A warehouse robot's screen mast stands on a 10 mm steel seat, held above the 6 mm steel chassis plate by four of these posts, 150 mm apart across the robot and in two rows 33 mm apart. Measured from the plate's underside, the seat's underside is at 135 mm, and an M8 screw comes down through the seat 10 mm into each post; a light cover's inner face stands 9 mm ahead of the front row's axes. Someone may lean on the screen with 200 N, up to 955 mm above the seat's underside, in a dry indoor building; 400 posts are needed a year.

The lean gives 200 N x 0.955 m = 191 N m. Over rows 33 mm apart that is 5.8 kN, or 2.9 kN of pull or push in each post.

A plain 16 mm round bar is enough. It reaches 8 mm forward, which leaves 1 mm to the cover. At the M8 thread about 150 mm² of steel remains, so the stress is 19 MPa.

The post is S235, because it is welded into the chassis plate. It is sawn to 135 mm, so it starts flush with the plate's underside and ends at the seat. The top has a blind M8 thread 16 mm deep, more than the screw's 10, with the drilling carried three pitches further for the tap. The thread is cut after welding, in a jig, so that weld distortion doesn't move the four holes off the seat's pattern.

The part in FreeCAD (millimetres):

```python
"""Mast post."""

import FreeCAD as App
import Part
from FreeCAD import Vector

DECK_Z = 348
PLATE_Z = 203
POST_D = 16
SEAT = (190, 93, 10)
POST_H = {"Mast post": DECK_Z - SEAT[2] - PLATE_Z}
PITCH = {8: 1.25}


def tapped(d, top, deep):
    """A blind tapped hole, drilled three pitches deeper, to the drill's point."""
    core = d - PITCH[d]
    end = deep + 3 * PITCH[d]
    tip = 0.3 * core
    thread = Part.makeCylinder(d / 2, deep + 0.01, Vector(0, 0, top - deep))
    drill = Part.makeCylinder(core / 2, end, Vector(0, 0, top - end))
    drill_point = Part.makeCone(0, core / 2, tip, Vector(0, 0, top - end - tip))
    return thread.multiFuse([drill, drill_point])


def tapped_post(name):
    height = POST_H[name]
    post = Part.makeCylinder(POST_D / 2, height)
    return post.cut(tapped(8, height, 16)).removeSplitter()


def make_mast_post():
    return tapped_post("Mast post")


result = make_mast_post()
Part.show(result)
```
